Two leaf chains lift a truck's forks. Each chain end needs an anchor that holds it to a steel bar and takes up stretch. 600 a year.

- Bar: 40 mm thick, with a vertical hole of 17 mm; the next anchor's axis is 80 mm away.
- The chain pulls upwards. With a new chain, its end pin is 104.5 mm above the bar's top. The anchor must be able to draw it down by at least 50 mm, without steps.
- The chain ends in two packs of plates, each 6.6 thick, centred 6.7 mm either side of the axis. They are rounded to 8 mm radius about a pin of 7.94.
- Pull: 8.5 kN; 17 kN if the other chain goes slack.
- The setting must not work loose over ten years of lifting, even if one locking means fails.
- It is adjusted from the bar's upper and lower sides with spanners.

Stepless take-up through a 17 mm hole suggests an M16 stud with a clevis on top. The shank is 160 long: 76.5 above the bar with a new chain, 40 through it, and the rest for a nut, a lock nut and a split pin in a 4 mm cross hole. The pin keeps the nuts from coming off, but doesn't hold the setting: it stands 5 mm below the lock nut, and 60 once the head is right down. The setting is held by the lock nut and, should that fail, by the upper nut, which must be tightened down on the bar with 80 N m. That clamps the bar with 80 / (0.2 x 0.016) = 25,000 N, more than the 17,000 of one chain alone. The head can come down 55 mm before its relief meets the upper nut.

The head is 30 in diameter and 37 high. Two slots, 7 wide and 21 deep, leave three fingers, which support the chain's pin on both sides of each pack. The 8 mm pin hole is 12 above the slots' floor, so the rounded plates clear it by 4.

Under the chain's pull, the weakest section is the 13 mm thread relief: 8,500 / 133 = 64 MPa, or 128 with one chain slack. Tightening the nuts puts 25,000 / 157 = 159 MPa in the thread between them. 42CrMo4 leaves ample reserve for a part that holds up the load. It is turned and threaded, then slotted and drilled on the mill, and blackened, which keeps the thread's fit.

The model, in FreeCAD:

```python
"""Chain anchor. An M16 stud with a clevis of three fingers. Its nuts set the chain's length; a lock nut and a split pin keep the loaded one on.
Origin under the head, which is 76.5 above the bar's top with a new chain"""

import FreeCAD as App
import Part
from FreeCAD import Vector

ANCHOR_HEAD = (30, 37)
ANCHOR_SHANK = 160
ANCHOR_PIN_Z = 28
SPLIT_PIN, SPLIT_PIN_Z = (4, 32), 7 - ANCHOR_SHANK  # ISO 1234
ANCHOR_SLOT = (7, 21)
ANCHOR_SLOT_Y = 6.7
CHAIN_PIN_HOLE = 8
SIDES = (-1, 1)
X = Vector(1, 0, 0)
Y = Vector(0, 1, 0)
Z = Vector(0, 0, 1)


def spun(profile):
    """A body of revolution from (radius, z) corners."""
    points = [Vector(r, 0, z) for r, z in profile]
    return Part.Face(Part.makePolygon(points + points[:1])).revolve(Vector(), Z, 360)


ANCHOR_RELIEF = (13, 6)


def anchor_profile():
    head, height = ANCHOR_HEAD[0] / 2, ANCHOR_HEAD[1]
    relief, depth = ANCHOR_RELIEF[0] / 2, ANCHOR_RELIEF[1]
    return [(6.5, -ANCHOR_SHANK), (8, 1.5 - ANCHOR_SHANK), (8, -depth), (relief, -depth), (relief, 0),
            (head - 1, 0), (head, 1), (head, height - 1), (head - 1, height)]


anchor = spun([(0, -ANCHOR_SHANK), *anchor_profile(), (0, ANCHOR_HEAD[1])])
# Turned so that the seam runs into a slot and leaves the fingers' chamfers whole
anchor = anchor.rotated(Vector(), Z, 30)

cuts = [
    Part.makeBox(
        2 * ANCHOR_HEAD[0], ANCHOR_SLOT[0], ANCHOR_SLOT[1],
        Vector(-ANCHOR_HEAD[0], side * ANCHOR_SLOT_Y - ANCHOR_SLOT[0] / 2, ANCHOR_HEAD[1] - ANCHOR_SLOT[1]),
    )
    for side in SIDES
]
cuts.append(Part.makeCylinder(CHAIN_PIN_HOLE / 2, 40, Vector(0, -20, ANCHOR_PIN_Z), Y))
cuts.append(Part.makeCylinder(SPLIT_PIN[0] / 2, 40, Vector(-20, 0, SPLIT_PIN_Z), X))
for tool in cuts:
    anchor = anchor.cut(tool)

result = anchor.removeSplitter()
Part.show(result)
```
